Water vapour is what slows our coating chamber on its way to 1 x 10^-6 mbar. I want a loop cooled by liquid nitrogen inside it, with at least 300 cm² of cold surface. 25 a year.

Datum: the chamber's axis and the underside of its base plate, which is 30 mm thick. The loop may reach 335 mm from the axis and 135 mm up; above that a table turns. The pump's opening, 200 mm across and centred at x 172, y -130, must stay uncovered.

Supply and exhaust pass the plate at x 209.3, y 163.8 and at x 55, y -260, each in a thin vacuum-jacket sleeve with an 18.5 mm bore. The sleeve closes onto a 10 mm diameter 50 mm below the plate, and is sealed there. The nitrogen hoses need another 20 mm of straight end below that.

The trap cycles between room temperature and 77 K. No joint inside the vacuum, please.

One unbroken length of tube keeps every joint out of the vacuum. It is 304 stainless, 10 mm outside with a 1 mm wall, which stays tough at 77 K and welds to the sleeves.

The loop is an arc of 260 mm radius over 220 degrees, 95 mm above the datum. It leaves open the side where the pump's port lies. At each end a 25 mm straight and a bend of 30 mm radius, three times the tube's diameter, lead into a leg that goes straight down.

About 1.21 m of tube lie above the plate: 1,210 x 3.14 x 10 mm = 380 cm² of cold surface.

Cooling shortens the steel by about 3 mm per metre, so the legs, 451 mm apart, draw together by some 1.3 mm. They are held only at the sleeves' lower ends and have 4.25 mm of space round them, so they can bend. They end 72 mm below the plate, which leaves 22 mm for the hoses.

The model, in CadQuery:

```python
"""Cold trap."""

import math
import cadquery as cq

Z = cq.Vector(0, 0, 1)


def polar(r, angle):
    return r * math.cos(math.radians(angle)), r * math.sin(math.radians(angle))


TRAP_R, TRAP_Z, TRAP_ANGLES = 260, 95, (50, 270)  # liquid-nitrogen loop
TRAP_D, TRAP_BEND, TRAP_STRAIGHT, TRAP_END = 10, 30, 25, -72


def trap_legs():
    """Where the loop's two legs go down: a straight and a bend past each end of its arc."""
    return [
        (cq.Vector(*polar(TRAP_R, angle)) + cq.Vector(*polar(TRAP_STRAIGHT + TRAP_BEND, angle + turn))).toTuple()[:2]
        for angle, turn in zip(TRAP_ANGLES, (-90, 90))
    ]


ends = [cq.Vector(*polar(TRAP_R, angle), TRAP_Z) for angle in TRAP_ANGLES]
middle = cq.Vector(*polar(TRAP_R, sum(TRAP_ANGLES) / 2), TRAP_Z)
feet = [cq.Vector(x, y, TRAP_END) for x, y in trap_legs()]
tops = [cq.Vector(x, y, TRAP_Z - TRAP_BEND) for x, y in trap_legs()]
straights = [
    end + (cq.Vector(x, y, TRAP_Z) - end).normalized() * TRAP_STRAIGHT
    for (x, y), end in zip(trap_legs(), ends)
]

path = cq.Wire.assembleEdges(
    [
        cq.Edge.makeLine(feet[0], tops[0]),
        cq.Edge.makeTangentArc(tops[0], Z, straights[0]),
        cq.Edge.makeLine(straights[0], ends[0]),
        cq.Edge.makeThreePointArc(ends[0], middle, ends[1]),
        cq.Edge.makeLine(ends[1], straights[1]),
        cq.Edge.makeTangentArc(straights[1], (straights[1] - ends[1]).normalized(), tops[1]),
        cq.Edge.makeLine(tops[1], feet[1]),
    ]
)

result = (
    cq.Workplane("XY", origin=feet[0].toTuple())
    .circle(TRAP_D / 2)
    .circle(TRAP_D / 2 - 1)
    .sweep(path, transition="transformed")
)
```
